A toy insect's wing is pushed up and pulled down by this link, about once a second. Take the lower pivot's axis as datum. There it joins a closed eye of 4.0 mm bore, 3.8 mm thick and 5.7 mm outside, and a child must be able to snap it in from the side and pull it out again. Two horns flank the link from the eye upward: one runs parallel to it, 2.1 mm from the axis, and the other slopes away at 17 degrees. The link leans up to 15 degrees toward the sloping one. At the top, 24.3 mm from the datum, is the centre of a wing eye. Its socket takes our standard 3.8 mm rod end (neck 2.9 mm, centred 1.8 mm from the end), with the end face 6.1 mm short of that centre. Allow for 10 N either way along the link. The yearly need is 200,000.

The pull runs along the link, so I set the lower pin square to it: the closed eye takes the load, and the snap only stops the pin from creeping out sideways.

The pin is 3.8 mm thick with a 1 mm slit. Its barbs measure 4.6 mm across and must close by 0.6 mm to pass the 4.0 mm bore, which the slit allows. Their backs slope at 45 degrees, so a firm tug releases them. The barbed tip is flatted to 1.8 mm.

A cheek, 1.7 mm thick, carries the pin from beside the eye and brings the load back to the centre line. The stem starts 3.2 mm from the axis, 0.35 mm clear of the eye's rim. It grows from 2.8 to 3.8 mm, which leaves 0.2 mm to the parallel horn, and ends in the standard rod end.

Acetal gives the spring and the dry bearing. The mould parts through the axes of stem and pin, with the gate on the back of the cheek, where nothing runs.

CAD program (CadQuery, mm):

```python
"""Strut. A rod end with a cheek beside the lower eye. Its split, flatted pin closes to pass that eye, and catches behind it on 45 degree ramps.
The origin is on the pin's axis, at the middle of the eye's thickness; X runs up the link."""

from math import sqrt
import cadquery as cq

SMALL = dict(rod=3.8, rib=1.1, neck=2.9, thick=3.8, seat=6.1, cross=1.8)
PLAY, EASE = 0.2, 0.05  # running or slip fit; room on each side in a seat
PINCH = 0.08
ROD_CHAMFER = 0.3
LAYER = SMALL["thick"] + PLAY
STRUT, STRUT_CONE, STEM_D = 24.3, (3.2, 8), 2.8
STRUT_CHEEK_D, STRUT_CHEEK, STRUT_BARB, STRUT_TIP, STRUT_SLIT = 5.2, (1.7, 3.6), 0.4, 1.8, (7.6, 1)
PIN_FLATS = 1.8


def neck(g, radius, oversize=PINCH):
    """Two points of the rod end's neck, whose flanks slope at 45 degrees."""
    half = radius - g["rib"] / sqrt(2) + oversize / 2
    return (g["cross"] - half, radius), (g["cross"] + half, radius)


def rod_end(g):
    (flange, land), floor = (neck(g, size / 2, PINCH + EASE) for size in (g["rod"], g["neck"]))
    return [(0, 0), (0, g["rod"] / 2 - ROD_CHAMFER), (ROD_CHAMFER, g["rod"] / 2), flange, *floor, land]


length, r, face, (start, cone), (thick, wide) = STRUT - SMALL["seat"], SMALL["rod"] / 2, LAYER / 2, STRUT_CONE, STRUT_CHEEK

tip = (
    cq.Workplane("XY", origin=(0, -face, 0))
    .polyline([(0, 0), (0, -STRUT_TIP), (r - PLAY, -STRUT_TIP), (r + STRUT_BARB, -STRUT_BARB - PLAY), (r + STRUT_BARB, -STRUT_BARB), (r, 0)])
    .close()
    .revolve(360, (0, 0, 0), (0, 1, 0))
    .intersect(cq.Workplane("XY").box(2 * STRUT_CHEEK_D, 2 * STRUT_CHEEK_D, PIN_FLATS))
)
pin = (
    cq.Workplane("XY")
    .polyline([(0, -face), (r, -face), (r, face), (STRUT_CHEEK_D / 2, face), (STRUT_CHEEK_D / 2, face + thick), (0, face + thick)])
    .close()
    .revolve(360, (0, 0, 0), (0, 1, 0))
)
slit = cq.Workplane("XY", origin=(0, -face, 0)).slot2D(*STRUT_SLIT, angle=90).extrude(SMALL["rod"], both=True)
cheek = (
    cq.Workplane("XY")
    .polyline([(0, face), (start, face), (start, 0), (cone, 0), (start + thick, face + thick), (0, face + thick)])
    .close()
    .extrude(wide / 2, both=True)
)
rod = (
    cq.Workplane("XY")
    .polyline([*((length - x, y) for x, y in rod_end(SMALL)), (cone, r), (start, STEM_D / 2), (start, 0)])
    .close()
    .revolve(360, (0, 0, 0), (1, 0, 0))
)

result = tip.union(pin).cut(slit).union(cheek).union(rod)
```
